Closes the underside of a robot arm's front, round the lifting shaft, and stops that shaft at its top. IP55, 200 a year.

Datum: shaft axis, x toward the elbow, depths below the arm's flat underside.

- Arm: M4 threads at x −41, y ±38 and x 131, y ±17; gasket squeezed to 0.85 mm.
- Shaft Ø20, with a wiper 28 outside, 5 high.
- Inside: a belt on its pulley round the shaft, radius 48.6, to depth 36; its pinion at x 107, ending at depth 42.
- A fixed duct comes through, to depth 48: x 49.5 to 88.5, tapering from y ±30 to ±17, corners 8.5, with an O-ring round it at depth 43 to 46. The cover must slip off over it.
- Stop: a rubber ring, 47 × 34.6 × 8, of 90 Shore A, faces down at depth 51 and takes 800 N. It is struck by eight M6 screw heads, Ø10 on a 36 mm circle, on the tool collar that rises with the shaft.
- That collar is Ø59. At the roll's zero a pin in it ends under x 0, y 29.5, where the cover's underside bears a mark.

The cover is a shallow cup with thick places where it is struck and screwed, which suits a sand casting in A356, milled and painted. Walls are 4 to 4.5 mm with draft, and almost 6 mm low on the flanks toward the elbow. The two bosses at x 131 are 25 mm high, and upright sides would tear the sand: theirs have 2° of draft, which adds 0.9 mm to each side at the floor.

Round the shaft the floor is thicker. The rubber ring sits in a groove from below with 4 mm of metal behind it; 800 N on its 795 mm² is 1 MPa on average on that metal. The eight screw heads, less their sockets, cover only some 270 mm² of the ring, so the rubber bears 3 MPa under them, which 90 Shore A stands in a stop that is seldom struck. Inside that ring a boss holds the wiper in a 28 mm bore, above which the hole is 23 mm, clear of the shaft.

The duct's window follows its outline with 0.2 mm of play and has a 1 mm lead-in on the inside, so that the O-ring slides in as the cover is pushed up.

Four bosses take the screws from below, their heads sunk in 7.94 mm counterbores. A cut of Ø101 clears the bosses for the belt, with almost 2 mm to its back. It leaves 1.4 mm of metal to the two front counterbores, the cover's thinnest place; the screws' force passes above it.

The part in build123d (millimetres):

```python
"""Nose cover, the way up it is fitted: x = 0 is the elbow's axis, the shaft (quill) stands at x = -240, and the arm's underside lies at z = 296."""

import math
from types import SimpleNamespace
from build123d import *

OUTER_LINK = 240
QUILL_X = -OUTER_LINK  # from the elbow
FRAME_Z = 296
NOSE_Z = 248
GASKET_GAP = 0.85
COVER_WALL = 4
DRAFT = 2  # of the rear bosses' sides, in degrees
BOW = 200  # radius of a blunt end in plan
NOSE_TOP_Z = FRAME_Z - GASKET_GAP
NOSE_ROWS = [(NOSE_Z, (-298.7, 56.5, 47), (-100, 37, 26)), ([(-310, 251), (-240, 251), (-92, 271)], (-299, 57, 47), (-92.7, 44, 28)), (NOSE_TOP_Z, (-300, 58, 48), (-92, 46, 26))]
NOSE_STEP = (-298, 279)  # x and z of the step in its front
QUILL_D = 20
WIPER = (QUILL_D, 28, 5)
PITCH = {3: 0.5, 4: 0.7, 5: 0.8, 6: 1, 8: 1.25}
CLEAR = {3: 3.4, 4: 4.5, 5: 5.5, 6: 6.6, 8: 9}
DRILL_POINT = 140
LEAD_IN = 0.5


def pairs(*spots):
    """Each spot and its mirror image."""
    return [(x, side * y) for x, y in spots for side in (-1, 1)]


def pattern(spots, z, way, d, depth, kind="drill", through=False, pitch=None, plane=Plane.XY):
    """Like holes at the spots of a plane, from height z, upward (way 1) or downward (-1). kind: drill, tap or ream."""
    return SimpleNamespace(spots=spots, z=z, at=[plane.from_local_coords((x, y, z)) for x, y in spots], way=plane.z_dir * way, d=d, depth=depth, kind=kind, through=through, pitch=pitch or PITCH.get(d))


BUMPER_PLAY = 0.3
QUILL = (QUILL_X, 0)
TOOL_D = 59
COUNTERBORE_D, BOSS_D = 7.94, 14
NOSE_SPOTS, NOSE_SEAT_Z = pairs((-281, 38), (-109, 17)), 269
BELT_ROOM_D, BELT_ROOM_Z = 101, 257.5  # milled out of the front bosses for the roll belt
WIPER_BOSS_D, WIPER_Z, NOSE_PAD_Z, NOSE_FLOOR_Z = 34, 250, 255, 257
TOP_BUFFER_D, TOP_BUFFER_Z, TOP_BUFFER_T = 47, 245, 8  # the ring round the quill, which is its upper stop
DUCT_CORNERS = [(-190.5, 30), (-151.5, 17)]
DUCT_CORNER = 8.5
WINDOW_PLAY = 0.2
WINDOW_LEAD = 1
NOSE_HOLES = pattern(NOSE_SPOTS, NOSE_TOP_Z, -1, CLEAR[4], NOSE_TOP_Z - NOSE_SEAT_Z, through=True)
ROLL_MARK = pattern([(QUILL_X, TOOL_D / 2)], NOSE_Z, 1, 3, 1)  # at the roll's zero the end of the collar's pin stands under it


def level(z):
    return Plane.XY.offset(z)


def height(z, x):
    """The height of a row at x."""
    if not isinstance(z, list):
        return z
    (x0, z0), (x1, z1) = next((pair for pair in zip(z, z[1:]) if x <= pair[1][0]), z[-2:])
    return z0 + (z1 - z0) * (x - x0) / (x1 - x0)


def end_circles(way, x, half, r, bow=BOW):
    """The circles (x, y, radius) of one end of a plan, from the middle outward."""
    if r >= half:
        return [(x - way * half, 0, half)]
    return [(x - way * bow, 0, bow), (x - way * bow + way * math.sqrt((bow - r) ** 2 - (half - r) ** 2), half - r, r)]


def plan(z, front, back, waist=None):
    """One row as a closed outline of arcs and tangents, symmetric about y = 0."""
    circles = end_circles(-1, *front) + ([(waist[0], 0, waist[1])] if waist else []) + end_circles(1, *back)[::-1]
    turns = [(math.atan2(b[1] - a[1], b[0] - a[0]) + math.acos(round((a[2] - b[2]) / math.dist(a[:2], b[:2]), 9))) % math.tau for a, b in zip(circles, circles[1:])]

    def spot(circle, turn, side=1):
        x = circle[0] + circle[2] * math.cos(turn)
        return Vector(x, side * (circle[1] + circle[2] * math.sin(turn)), height(z, x))

    edges = [Edge.make_three_point_arc(spot(c, t, -1), spot(c, tip), spot(c, t)) for c, t, tip in ((circles[0], turns[0], math.pi), (circles[-1], turns[-1], 0))]
    for side in (1, -1):
        edges += [Edge.make_three_point_arc(spot(c, a, side), spot(c, (a + b) / 2, side), spot(c, b, side)) for c, a, b in zip(circles[1:], turns, turns[1:])]
        edges += [Edge.make_line(spot(a, t, side), spot(b, t, side)) for a, b, t in zip(circles, circles[1:], turns) if (spot(a, t) - spot(b, t)).length > 0.01]
    return Wire(edges)


def inset(row, wall, rise=0):
    """The row made smaller all round by wall, and moved up by rise."""
    z, front, back, *waist = row
    smaller = [(x + way * wall, half - wall, max(r - wall, 2), (bow[0] if bow else BOW) - wall) for way, (x, half, r, *bow) in ((1, front), (-1, back))]
    return ([(x, h + rise) for x, h in z] if isinstance(z, list) else z + rise, *smaller, *((x, r - wall) for x, r in waist))


def body(rows, wall=0, low=0, high=0):
    """The solid through the rows; with wall, the room in it. low and high move its first and its last row up."""
    rises = [low, *[0] * (len(rows) - 2), high]
    return Solid.make_loft([plan(*inset(row, wall, rise)) for row, rise in zip(rows, rises)], ruled=True)


def pegs(spots, d, z0, z1, mode=Mode.ADD, taper=0):
    """Round bosses, or holes, at the spots, from z0 to z1."""
    with BuildSketch(level(z0)) as sketch:
        with Locations(*spots):
            Circle(d / 2)
    return extrude(sketch.sketch, amount=z1 - z0, taper=taper, mode=mode)


def holes(spots, d, z0, z1):
    return pegs(spots, d, z0, z1, Mode.SUBTRACT)


def turned(profile, x=0, y=0, mode=Mode.ADD):
    """A revolve of the (radius, z) corners about the upright axis through x, y."""
    return revolve(Face(Wire.make_polygon([(x + r, y, z) for r, z in profile])), Axis((x, y, 0), (0, 0, 1)), mode=mode)


def slab(shape, z0, z1, mode=Mode.ADD):
    """A flat outline drawn up from z0 to z1."""
    return extrude((Face(shape) if isinstance(shape, Wire) else shape).moved(Pos(0, 0, z0)), amount=z1 - z0, dir=(0, 0, 1), mode=mode)


def rounded(corners, r):
    with BuildSketch() as sketch:
        add(Face(Wire.make_polygon(corners)))
        fillet(sketch.vertices(), r)
    return sketch.sketch


def groove(radii, z0, z1, x=0):
    turned([(radii[0], z0), (radii[1], z0), (radii[1], z1), (radii[0], z1)], x, mode=Mode.SUBTRACT)


def duct_outline(more=0):
    """The tool duct in plan, made larger all round by more."""
    (x0, half0), (x1, half1) = DUCT_CORNERS
    outline = rounded([(x0, -half0), (x1, -half1), (x1, half1), (x0, half0)], DUCT_CORNER).wire()
    return outline.offset_2d(more) if more else outline


def tap_drill(pattern):
    return round(pattern.d - pattern.pitch + 0.01, 1)


def drilled_depth(pattern):
    """How deep a blind hole is drilled, without the point."""
    return pattern.depth + (0 if pattern.through else {"drill": 0, "ream": 1, "tap": 2.5 * (pattern.pitch or 0)}[pattern.kind])


def drill(*patterns):
    """Cuts hole patterns; a blind hole goes on at the drill's size and ends in its point."""
    for p in patterns:
        profile = [(0, 0.01), (p.d / 2, 0.01), (p.d / 2, -p.depth - 0.5 * p.through)]
        if p.through:
            profile.append((0, -p.depth - 0.5))
        else:
            r, deep = (tap_drill(p) if p.kind == "tap" else round(p.d - 0.2, 1)) / 2, drilled_depth(p)
            profile += [(r, -p.depth), (r, -deep), (0, -deep - r / math.tan(math.radians(DRILL_POINT / 2)))]
        tool = Solid.revolve(Face(Wire.make_polygon([(r, 0, z) for r, z in profile])), 360, Axis.Z)
        add([tool.moved(Plane(at, z_dir=-p.way).location) for at in p.at], mode=Mode.SUBTRACT)


def seat(d, z, way, depth, x=0, y=0, lead=LEAD_IN):
    """A bore with its lead-in, from the face at z."""
    r = d / 2
    turned([(0, z), (r + lead, z), (r, z + way * lead), (r, z + way * depth), (0, z + way * depth)], x, y, Mode.SUBTRACT)


def cup_room(inside, spots, rim_z, depth, boss=BOSS_D):
    """The room in a cast cover, less its screw bosses."""
    with BuildPart() as room:
        add(inside)
        for x, y in spots:
            turned([(0, rim_z - depth), (boss / 2 + 0.8, rim_z - depth), (boss / 2 - 0.7, rim_z + 8), (0, rim_z + 8)], x, y, Mode.SUBTRACT)
    return room.part


def nose_step(wall=0):
    """What the step takes off the nose cover's front, with draft; with wall, off the room behind it."""
    x, z = NOSE_STEP[0] + wall, NOSE_STEP[1] + wall
    corners = [(x + (z - NOSE_Z) * math.tan(math.radians(1.2)), NOSE_Z - 1), (x, z), (x - 10, z + 2), (x - 10, NOSE_Z - 1)]
    return Solid.extrude(Face(Wire.make_polygon([(x, -60, z) for x, z in corners])), (0, 120, 0))


def nose_skin():
    with BuildPart() as skin:
        add(body(NOSE_ROWS))
        add(nose_step(), mode=Mode.SUBTRACT)
    return skin.part


def nose_room():
    with BuildPart() as room:
        add(body([inset(row, 0, rise) for row, rise in zip(NOSE_ROWS, (COVER_WALL, COVER_WALL + 1, 3))], COVER_WALL + 0.5))
        add(nose_step(COVER_WALL + 0.3), mode=Mode.SUBTRACT)
        top = NOSE_SEAT_Z + 8
        for x, y in NOSE_SPOTS[2:]:  # the rear bosses fill their corners, and widen toward the floor by their draft
            add(Solid.make_loft([port_outline(41 + 2 * more, 41 + 2 * more, 8.5 + more).wire().moved(Pos(x + 12, y + math.copysign(12, y), z))
                                 for z, more in ((NOSE_Z, (top - NOSE_Z) * math.tan(math.radians(DRAFT))), (top, 0))], ruled=True), mode=Mode.SUBTRACT)
        pegs([(QUILL_X - 25, 0)], 140, NOSE_Z, NOSE_FLOOR_Z, Mode.SUBTRACT, 10)  # the thick floor that backs the buffer
        slab(duct_outline(6), NOSE_Z + 3, NOSE_PAD_Z, Mode.SUBTRACT)
    return cup_room(room.part, NOSE_SPOTS, NOSE_TOP_Z, 46)


def port_outline(length, width, r):
    return rounded([(-length / 2, -width / 2), (length / 2, -width / 2), (length / 2, width / 2), (-length / 2, width / 2)], r)


with BuildPart() as part:
    add(nose_skin())
    add(nose_room(), mode=Mode.SUBTRACT)
    holes([QUILL], TOP_BUFFER_D, NOSE_Z, WIPER_Z)
    groove((WIPER_BOSS_D / 2, TOP_BUFFER_D / 2 + BUMPER_PLAY), NOSE_Z, TOP_BUFFER_Z + TOP_BUFFER_T, QUILL_X)
    seat(WIPER[1], WIPER_Z, 1, WIPER[2], QUILL_X)
    holes([QUILL], QUILL_D + 3, WIPER_Z, NOSE_FLOOR_Z + 1)
    holes([QUILL], BELT_ROOM_D, BELT_ROOM_Z, NOSE_TOP_Z)
    holes(NOSE_SPOTS, COUNTERBORE_D, NOSE_Z, NOSE_SEAT_Z)
    # window of the tool duct, with a lead-in for its O-ring
    slab(duct_outline(WINDOW_PLAY), NOSE_Z, NOSE_PAD_Z, Mode.SUBTRACT)
    add(Solid.make_loft([duct_outline(WINDOW_PLAY + more).moved(Pos(0, 0, NOSE_PAD_Z - WINDOW_LEAD + more)) for more in (0, WINDOW_LEAD)], ruled=True), mode=Mode.SUBTRACT)
    drill(NOSE_HOLES, ROLL_MARK)

result = part.part
```
